This lid closes the wiring tub in a spraying drone's nose and carries electronics on top. Positions are in mm: x from the centreline, y rearward from the airframe's datum.

- Tub rim, symmetrical: (136, -380), (208, -265), (208, -240). A sponge strip 3.5 wide lies inside this line and must be squeezed from 1.5 to 1.0.
- M4 threads in 8 mm lands, 1 mm above the rim: (±40, -386), (±112, -386), (±180, -234), (±55, -248).
- Three modules of up to 140 g at x = -88, 0 and 88, each on M3 press nuts at y = -315 and -255. The nuts' shanks are 4.2 across and 0.9 long.
- Four press-in pillars, 7.1 across, hold the nose cover, which bears the front radar, the vision module and the antennas, about 0.9 kg in all: (±121, -352), (±145, -262).
- Two panel sockets, holes 8.2: (±102, -362).
- A rubber lid fills an opening of 170 × 44, corner radius 8, centred on (0, -350).
- Pesticide, daily washing. 5,000 a year.

Everything here lies in one plane, so I make a flat plate, laser-cut from aluminium 5052-H32 and anodised against the pesticide. A cast lid would need a die and still have to be drilled. The loads are small: three modules of up to 140 g, and about 0.9 kg of cover and sensors on four pillars, each within 45 mm of a screw. I choose 2 mm, which leaves the 0.9 mm shanks of the press nuts well inside the sheet.

The outline follows the rim and grows past it only where screws stand outside: a tab 238 mm wide at the front, reaching y = -392, and two ears at the rear, reaching -227. Six of the eight 4.5 mm screw holes are thus outside the sponge strip. The two at y = -248 lie inside it, and under plain heads only the metal contact on the lands would stand against water. That is no seal against daily washing, so I put rubber-faced sealing washers under these two heads, on screws 2 mm longer than the other six. The press nuts and pillars lie inside the strip too, and open ones would let water down their threads. I choose closed-end ones, which fit the same holes; the pillars are closed at the foot. The closed nuts reach about 10 mm down into the tub, so the wiring must pass beside or below them.

The lands set the squeeze of the strip, so tightening the screws can't crush it. All holes and the opening are cut in the same pass as the edge, which keeps the modules, pillars and sockets in register.

The part in OpenSCAD (millimetres):

```openscad
// Deck.

$fn = 96;
eps = 1;

FRONT_WALL_Y = -380;
DECK_T = 2;
DECK_WINDOW = [-350, 85, 22];  // centre y, half width, half height
SIDES = [1, -1];
DECK_SCREWS = [for (p = [[40, -386], [112, -386], [180, -234], [55, -248]], s = SIDES) [s * p[0], p[1]]];
NOSE_SCREWS = [for (p = [[121, -352], [145, -262]], s = SIDES) [s * p[0], p[1]]];
NOSE_SOCKET_AT = [102, -362];
MODULE_X = [-88, 0, 88];  // Radio module, Avionics module, Spray module
MODULE_Y = -285;
MODULE_EAR = 30;

// An outline that is symmetric about the Y axis, from its corners at +X.
function across_centre(half) =
    concat(half, [for (i = [len(half) - 1 : -1 : 0]) [-half[i][0], half[i][1]]]);

RIM = [[136, FRONT_WALL_Y], [208, -265], [208, -240]];
DECK = across_centre([[119, -392], [124, FRONT_WALL_Y], RIM[0], RIM[1],
                      [208, -227], [168, -227], [162, RIM[2][1]]]);
DECK_R = 5;
WINDOW_R = 8;
STANDOFF_D = 7.1;
CLINCH_D = 4.2;
SCREW_D = 4.5;
NOSE_SOCKET_D = 8.2;
MODULE_SCREWS = [for (x = MODULE_X, s = SIDES) [x, MODULE_Y + s * MODULE_EAR]];

// Rounds the outer and the inner corners to radius r.
module rounded(r) {
    offset(r = -r) offset(r = 2 * r) offset(delta = -r) children();
}

module oblong(w, h, r) {
    offset(r = r) square([2 * (w - r), 2 * (h - r)], center = true);
}

module holes(spots, d) {
    for (p = spots)
        translate([p[0], p[1], -eps])
            cylinder(d = d, h = DECK_T + 2 * eps);
}

difference() {
    linear_extrude(height = DECK_T)
        rounded(DECK_R) polygon(DECK);

    translate([0, DECK_WINDOW[0], -eps])
        linear_extrude(height = DECK_T + 2 * eps)
            oblong(DECK_WINDOW[1], DECK_WINDOW[2], WINDOW_R);

    // Closed-end pillars and press nuts shut their holes; the screws at y = -248 have sealing washers
    holes(DECK_SCREWS, SCREW_D);
    holes(NOSE_SCREWS, STANDOFF_D);
    holes(MODULE_SCREWS, CLINCH_D);
    holes([for (s = SIDES) [s * NOSE_SOCKET_AT[0], NOSE_SOCKET_AT[1]]], NOSE_SOCKET_D);
}
```
